- Job: front door of the upper cabin in an indoor delivery robot. It slides 315 mm straight down to open.
- Datum: middle of the closed door's lower edge, at the outer front face; z up, y to the rear.
- Body outline to follow: 420 mm wide, plan corners of 70 mm radius. The side covers begin at y = 79.
- Opening to cover: x ±160, from z = 72 up. The roof's edge is at z = 388 in front and 364 at the sides, sloping between y = 23 and 51.
- Two steel carriers hold the door. Their flat faces lie at y = 7, with M3 screws at x = ±124, z = 100 and 325.
- A second door's face runs 12 mm behind this one's. At the foot, the gap to it may be 5 mm at most, for children's fingers.
- The open door's foot passes a fixed sill. The sill's top is at z = -279, and its face lies 8.5 mm behind this door's.
- Sponge strips 6 mm thick go on the top and bottom edges, within the height.
- The drive pulls with up to 51 N. Trolleys knock the door; it is wiped daily.
- 2,000 a year.

The door is a large visible skin that wraps two corners and takes knocks, so it is injection-moulded in PC-ABS, coloured through. The wall is 3 mm. It runs round both corners to y = 77.5, which leaves 1.5 mm to the side covers, and its flanks have 1 degree of draft.

The panel is 374 mm high in front; the two 6 mm strips bring it to 386, 2 mm under the roof's edge. The top edge steps down at the corners with the roof.

Ledges turn inward to carry the strips. The top one reaches 8.5 mm behind the outer face. The foot's reaches 7.5, which leaves 1 mm to the sill and 4.5 mm to the door behind. A ledge of 7 mm would leave exactly 5 mm there. That is the limit itself, so any error in the mouldings or carriers could open the gap past it; at 7.5 mm they may err by 0.5 mm together. The foot's strip must be 7.5 mm wide too, which is asked of its designer.

Only 12 mm of depth is free, so the grid of ribs is low, 3 mm high and 1.6 thick at the wall. The upright ribs, 60 mm apart, raise the wall's second moment of area from 135 to 179 mm⁴ per 60 mm of width, or by a third; most of the stiffness comes from the wall itself, its wrapped corners and the ledges. Ribs with parallel sides would drag in the mould, so these have 1 degree of draft a side, which makes them 1.5 thick at the crest. Four bosses, 4 mm high, meet the carriers at y = 7. Their 4 mm holes take brass inserts, because M3 threads cut in plastic would wear at service.

The model, in CadQuery:

```python
"""Upper door. The origin is the robot's centre on the floor; the brief's datum lies at (0, -245, 548)."""

import math
import cadquery as cq

HALF_W, HALF_D, CORNER = 210, 245, 70
WALL = 3
SIDE_Y, SIDE_TOP = 166, 911
WRAP_Y = SIDE_Y + 1.5                                  # where the doors and the rear panel end
UPPER_Z, UPPER_TOP = 548, 934
SOFT_EDGE, LEDGE = 6, 8.5                              # sponge rubber on a door's closing edge, and the ledge that carries it
FOOT_LEDGE = 7.5                                         # at the upper door's foot; it leaves 4.5 to the lower door, too little for a child's finger, and 1 to the sill
RAMP_Y = (-222, -194)                                  # the upper door's top edge steps down here
DOOR_BOSS_X = 124
DOOR_BOSS = 4
BOSSES = (648, 873)
SIDES = (1, -1)


def tan(degrees):
    return math.tan(math.radians(degrees))


def nose(inset, past=0):
    """Block with the plan of the front end up to the side seam; its flanks have 1 degree of draft."""
    half, depth = HALF_W - inset, HALF_D - inset
    back = (half + past * tan(1), past - WRAP_Y)
    front = (half - (depth - WRAP_Y) * tan(1), -depth)
    return (
        cq.Workplane("XY", origin=(0, 0, UPPER_Z))
        .polyline([back, front, (-front[0], front[1]), (-back[0], back[1])])
        .close()
        .extrude(UPPER_TOP - UPPER_Z)
        .edges("|Z").edges("<Y")
        .fillet(CORNER - inset)
    )


def wrap(inset, width):
    """A wall that runs round both front corners."""
    return nose(inset).cut(nose(inset + width, 2))


def side_prism(points):
    """A side view, (y, z), carried across the whole width."""
    return cq.Workplane("YZ", origin=(-HALF_D, 0, 0)).polyline(points).close().extrude(2 * HALF_D)


EDGE_DRAFT = 1                                         # of the door's top and bottom edges, in degrees
UPPER_LEDGE = UPPER_TOP - SOFT_EDGE
UPPER_FOOT = UPPER_Z + SOFT_EDGE


def edge_rise(y):
    return (y + HALF_D) * tan(EDGE_DRAFT)


top = [(y, UPPER_LEDGE - edge_rise(y)) for y in (RAMP_Y[0] + 7, -250)]
bottom = [(y, UPPER_FOOT + edge_rise(y)) for y in (-250, -160)]
side_view = (
    side_prism([*bottom, (-160, SIDE_TOP - 1.4), (RAMP_Y[1], SIDE_TOP - 1), *top])
    .edges("|X")
    .edges(cq.selectors.NearestToPointSelector((0, RAMP_Y[1], SIDE_TOP - 1)))
    .fillet(12)
)
ledge = [(-250, UPPER_LEDGE - WALL), (RAMP_Y[0] + 6, UPPER_LEDGE - 2.6), (RAMP_Y[0] + 6, UPPER_TOP), (-250, UPPER_TOP)]
foot = [(-250, UPPER_Z), (-160, UPPER_Z), (-160, UPPER_FOOT + 2.8), (-250, UPPER_FOOT + 3.7)]

# A panel with ledges at its edges
panel = (
    wrap(0, WALL)
    .union(wrap(1, LEDGE - 1).intersect(side_prism(ledge)))
    .union(wrap(1, FOOT_LEDGE - 1).intersect(side_prism(foot)))
    .intersect(side_view)
)

# Ribs and four insert bosses behind it, rooted 1 deep in the wall
inner = WALL - HALF_D
behind = cq.Workplane("ZX", origin=(0, inner - 1, 0))  # local coordinates are (z, x)
ribs = (UPPER_Z + 45, UPPER_TOP - 20)
root = 0.8 + tan(1)                                    # half a rib's thickness, 1 deep in the wall; 1 degree of draft
uprights = (
    behind.pushPoints([(sum(ribs) / 2, x) for x in (-90, -30, 30, 90)])
    .rect(ribs[1] - ribs[0], 2 * root)
    .extrude(4, taper=1)
)
rails = (
    behind.pushPoints([(z, 0) for z in ribs])
    .rect(2 * root, 2 * (104.2 + root))
    .extrude(4, taper=1)
)

spots = [(z, s * DOOR_BOSS_X) for s in SIDES for z in BOSSES]
boss_length = DOOR_BOSS + 1
boss = cq.Solid.makeCone(4 + boss_length * tan(1), 4, boss_length)
bosses = behind.pushPoints(spots).eachpoint(lambda loc: boss.moved(loc), True)
holes = behind.pushPoints(spots).circle(4 / 2).extrude(boss_length)

result = panel.union(uprights).union(rails).union(bosses).cut(holes)
```
